Where a robot's cable conduit ends at the elbow, a box encloses the 220 V connectors. This part is the box's outer face and its two end walls. A roof and a floor plate, made separately, are welded in between the ends: each is 1.5 mm thick and 97 mm wide, and their outer faces are 70 mm apart. At the elbow both plates bend outward into lips with a 3 mm outer radius, which rest on a flat 102 × 100 mm gasket. The conduit comes through the floor plate 65 mm from the gasket, with a nut 42 mm across its corners. The box must keep dust out; it carries its own weight and the pull of the conduit as the arm moves. 400 are needed a year.

The nut reaches 65 + 21 = 86 mm from the gasket, so I make the box 95 mm deep outside, which leaves about 8 mm behind the nut. The width is 100 mm, to take the 97 mm plates between two 1.5 mm walls.

One strip of 5052 sheet, laser cut and bent twice, gives the face and both ends. This alloy bends and welds well. Folding all four walls from one blank would trap the tool in a box deeper than its 70 mm opening, hence the separate plates. Even these two ends need a gooseneck punch.

Close to the gasket each end widens by 4 mm on both sides. These ears close the gaps that the lips' round bends would leave. Paint follows the welding. Paint all over would leave a hazard, though: with the rubber gasket it can part this metal box from the earthed elbow, and a loose 220 V lead could then make it live. So before painting, a 12 mm circle is masked round each of the four M5 screw holes in the lips. The screw heads, 8.5 mm across, bear on bare metal there and earth the box through their threads. Threadlocker or stray paint could still spoil that path, so on each finished arm it is measured from the bare rim round a head to the elbow, and may have 0.1 ohm at most.

The model, in FreeCAD:

```python
"""Junction box: its outer face and two ends. The outer face lies on z = 0, and the gasket at z = 95."""

import math
import FreeCAD as App
import Part
from FreeCAD import Vector

JUNCTION = (100, 70, 95)
JUNCTION_T = 1.5
JUNCTION_EAR = (4, 3)

t, (w, h, depth), (ear, ear_l) = JUNCTION_T, JUNCTION, JUNCTION_EAR


def bend(way, radius):
    """The arc of a bend at one end of the outer face, from the face to the end."""
    x, z = w / 2 - 2 * t, 2 * t
    k = radius * math.sqrt(0.5)
    return Part.Arc(
        Vector(way * x, -h, z - radius),
        Vector(way * (x + k), -h, z - k),
        Vector(way * (x + radius), -h, z),
    ).toShape()


def line(x1, z1, x2, z2):
    return Part.LineSegment(Vector(x1, -h, z1), Vector(x2, -h, z2)).toShape()


# The box's outer face with its two ends, bent up with an inner radius of t
flat = w / 2 - 2 * t
section = Part.Wire([
    line(-flat, 0, flat, 0),
    bend(1, 2 * t),
    line(w / 2, 2 * t, w / 2, depth),
    line(w / 2, depth, w / 2 - t, depth),
    line(w / 2 - t, depth, w / 2 - t, 2 * t),
    bend(1, t),
    line(flat, t, -flat, t),
    bend(-1, t),
    line(-w / 2 + t, 2 * t, -w / 2 + t, depth),
    line(-w / 2 + t, depth, -w / 2, depth),
    line(-w / 2, depth, -w / 2, 2 * t),
    bend(-1, 2 * t),
])
sheet = Part.Face(section).extrude(Vector(0, 2 * h, 0))

# Outline of the ends with their ears, running past the sheet at the top and bottom
edge = [(h / 2, -t), (h / 2, depth - ear_l - ear), (h / 2 + ear, depth - ear_l), (h / 2 + ear, depth + t)]
points = [Vector(-w, y, z) for y, z in [*edge, *[(-y, z) for y, z in edge[::-1]]]]
end = Part.Face(Part.makePolygon(points + points[:1])).extrude(Vector(2 * w, 0, 0))

# Painted once the roof and floor are welded in, but for a 12 mm circle round each screw hole in their lips: the screws earth the box
result = sheet.common(end).removeSplitter()
Part.show(result)
```
